Under our delivery robot the battery drops out through the floor of the chassis, and this piece closes that opening and carries the pack. 1,500 a year.

Datum is the middle of the opening, on the underside of the 4 mm chassis plate, 30 mm above the floor. The opening is 152 mm across the robot and 142 mm along it. The plate has four M4 threads, 85 mm to either side and 62 mm ahead and behind.

The pack measures 150 x 140 x 120 mm, weighs 5 kg and stands directly on your piece. Reckon with four times its weight over door sills.

Ahead of the pack the opening runs on, 60 mm wide and 46 mm long, for two fingers to pull the battery's plug. Keep that free. Nothing may hang lower than 24 mm above the floor. A dealer removes the piece with a hex key, lying beside the robot.

Only 6 mm is free below the plate, and the screw heads need 2.2 of it. A flat sheet does the job without folds: 2 mm steel, laser cut, with rounded corners.

The pack's weight goes to the screws at the sides, 170 mm apart. Four times 5 kg is 200 N, spread over 150 mm, and gives 4.7 N m in a section 144 x 2 mm: about 50 MPa. Under the pack's weight alone the sheet sags less than 0.2 mm.

Across the robot it is 186 mm wide, which puts 17 mm of sheet under the chassis on each side for the screws. Along the robot it is only 144 mm, so it covers 2 mm of the plug's opening and leaves 44 for the fingers. The plug can be pulled before any screw is undone.

The 4.5 mm holes give the M4 screws some play. The sheet is tumbled, so that it does not cut the fitter's hands, and powder coated.

The model, in FreeCAD:

```python
"""Battery lid; z = 0 is its underside, 2 mm below the datum."""

import FreeCAD as App
import Part
from FreeCAD import Vector

BAY_LID = (186, 144, 2)
BAY_SCREWS = (170, 124)
LID_ROUND = 6


def grid(size, at=(0, 0), edge=0):
    """The four corners of a rectangle, moved in by edge."""
    return [(at[0] + i * (size[0] / 2 - edge), at[1] + j * (size[1] / 2 - edge)) for i in (-1, 1) for j in (-1, 1)]


size = BAY_LID[:2]
screws = grid(BAY_SCREWS)
hole = 4.5
thick = BAY_LID[2]

sheet = Part.makeBox(*size, thick, Vector(-size[0] / 2, -size[1] / 2, 0))
corners = [e for e in sheet.Edges if abs(e.CenterOfMass.z - thick / 2) < 1e-6]
sheet = sheet.makeFillet(LID_ROUND, corners)
sheet = sheet.cut([Part.makeCylinder(hole / 2, thick + 2, Vector(x, y, -1)) for x, y in screws])

result = sheet.Solids[0]
Part.show(result)
```
